The back pad of a walking trainer has to move forward and back to suit the patient. It sits on the end of a rod that slides in a socket and is clamped there by hand.

Distances run forward from the socket's mouth:
- The socket is 25.6 mm across and 70 mm deep. An M6 lever presses on the rod 12 mm inside the mouth.
- The back of the pad's plate must be settable from 100 to 143 mm, with at least 25 mm of rod left in the socket.
- The plate is 6.35 mm thick and is held by one countersunk M6 × 20 screw at its centre.
- A patient pushes with 300 N, at worst at the pad's edge, 115 mm off the rod's axis.
- 60 a year; indoors, wiped clean.

One-inch round bar, 25.4 mm, slides in the socket with 0.2 mm of play as it comes from stock. The rod only needs sawing, one tapped hole and anodising.

The settings fix its length within a narrow band. At full reach it needs 143 + 25 = 168 mm. Pushed right in, it has 100 + 70 = 170 mm. I make it 169.65 mm, which leaves nearly 27 mm in the socket at full reach, well past the clamp lever.

A push at the pad's edge bends it with 300 × 115 = 34.5 N·m. On a solid 25.4 mm section, 1,609 mm³, that is 21 MPa, low for 6061-T6. A tube would also be strong enough, but solid bar takes the pad's M6 thread directly, without a plug. The hole is 20 mm deep, and the screw reaches about 14 mm into it.

The part in CadQuery (millimetres):

```python
"""Pad rod. z runs forward from the rod's end inside the socket, not from the socket's mouth; the pad's plate sits on the far end."""

import cadquery as cq

T6 = 6.35
UPRIGHT_Y = 395
BACK_PAD = (190, 230, 55)
PAD_Y = 122
PAD_BOSS_L = 90
PAD_ROD_D = 25.4
PAD_ROD_IN = 48
PAD_ROD_L = UPRIGHT_Y - PAD_BOSS_L + PAD_ROD_IN - PAD_Y - BACK_PAD[2] - T6

rod = (
    cq.Workplane("XY")
    .circle(PAD_ROD_D / 2)
    .extrude(PAD_ROD_L)
    .cut(cq.Workplane("XY", origin=(0, 0, PAD_ROD_L - 20)).circle(6 / 2).extrude(20))
)

result = rod
```
